- Job: carry a 3 mm steel lever or sliding plate in a busway plug-in unit, so that it moves freely although the nut or rivet over it is tight.
- Moving plates have a 9.35 mm round hole or a 9.5 mm wide slot. They need 0.5 mm of end play in total.
- An M5 stud or a 5 mm rivet passes through the middle.
- One end stands on a fixed flat face. On the other presses a lock nut, 8 mm across flats, or a rivet head of 8.75 mm.
- Load: allow 1,000 N across the axis. The worst place is a switch lever, with 440 N from a spring and about 400 N from a link if the switch sticks.
- Indoors, dry, greased.
- 16,500 a year, 11 in each unit.

The nut and the rivet head are both small enough to pass through a 9.35 mm hole, so this part must hold the plate as well as carry it. I make it a sleeve with a rim.

The neck is 9 mm across and 3.5 mm long. The nut clamps it against the fixed face, and the 3 mm plate keeps its 0.5 mm of play. The 16 mm rim overlaps the hole by 3.3 mm all round, and the wider slot by 3.25 mm. It is 2 mm thick. The 5.2 mm bore slips over stud or rivet and leaves a 1.9 mm wall in the neck.

At 1,000 N the plate presses on the neck with 1,000 / (9 x 3) = 37 MPa, which soft steel carries.

At 16,500 a year, cold heading from C10C wire suits the shape: one step outside, no undercut, and a pierced bore. Little metal is wasted. Zinc plating protects it.

The part in OpenSCAD (millimetres):

```openscad
// Bush.

$fn = 96;

lever = 3;
play = 0.25;
bush_d = 9;
bush_neck = lever + 2 * play;
bush_rim = 16;
bush_long = 5.5;
bush_bore = 5.2;
eps = 0.01;

module bush() {
    difference() {
        union() {
            cylinder(h = bush_neck, d = bush_d);
            translate([0, 0, bush_neck])
                cylinder(h = bush_long - bush_neck, d = bush_rim);
        }
        translate([0, 0, -eps])
            cylinder(h = bush_long + 2 * eps, d = bush_bore);
    }
}

bush();
```
